A motor protection switch breaks each of its three poles at two places at once. This part is the wearing face on both sides of every break.

- It sits on flat copper. One seat is a moving arm 4.4 mm wide that ends 2.2 mm beyond the part's centre. The other is a fixed strip that starts to bend 2.0 mm from that centre.
- With the switch open the two copper seats stand 4.8 mm apart. At least 3.2 mm of air must remain between the faces.
- The same part serves both seats.
- A spring closes each break with only about 1 N. The joint must carry 4 A without cleaning and must not weld at a 36 A motor inrush.
- It switches ten times a day for ten years, with an arc at each opening.
- The whole switch may cost 9 euros. It holds twelve of these, so 6,000,000 are needed a year.

At about 1 N a copper face would soon be insulated by its own oxide, so the face has to be silver. Nickel in it resists welding at inrush. The metal is costly, so I use it only where the faces meet.

The two seats are 4.8 mm apart and 3.2 mm must stay open. That leaves 1.6 mm for two equal parts and their braze. At 0.8 mm thick, the discs alone would take all of it. Two braze layers of about 0.05 mm would then cut the air to 3.1 mm, which is 0.1 mm too little. So each disc is 0.7 mm thick; that leaves 3.3 mm of air, with 0.1 mm to spare for the discs' own tolerance.

A diameter of 3.4 mm leaves 0.5 mm of copper on either side of the arm and at its end. On the fixed strip it stays 0.3 mm short of the bend, so the back lies flat for brazing. Each disc is 6.15 mm³, about 0.06 g, and twelve come to under 0.8 g.

Silver-nickel powder is pressed and sintered straight to this shape, which wastes no silver as blanking from strip would. A plain round disc needs no turning to position. The contact face has a 0.2 mm chamfer round its edge.

The part in OpenSCAD (millimetres):

```openscad
// Contact tip.

$fn = 96;

tip_d = 3.4;
tip_h = 0.7;  // two discs and their braze share 1.6
tip_chamfer = 0.2;

module tip() {
    rotate_extrude()
        polygon([
            [0, 0],
            [tip_d / 2, 0],
            [tip_d / 2, tip_h - tip_chamfer],
            [tip_d / 2 - tip_chamfer, tip_h],
            [0, tip_h]
        ]);
}

tip();
```
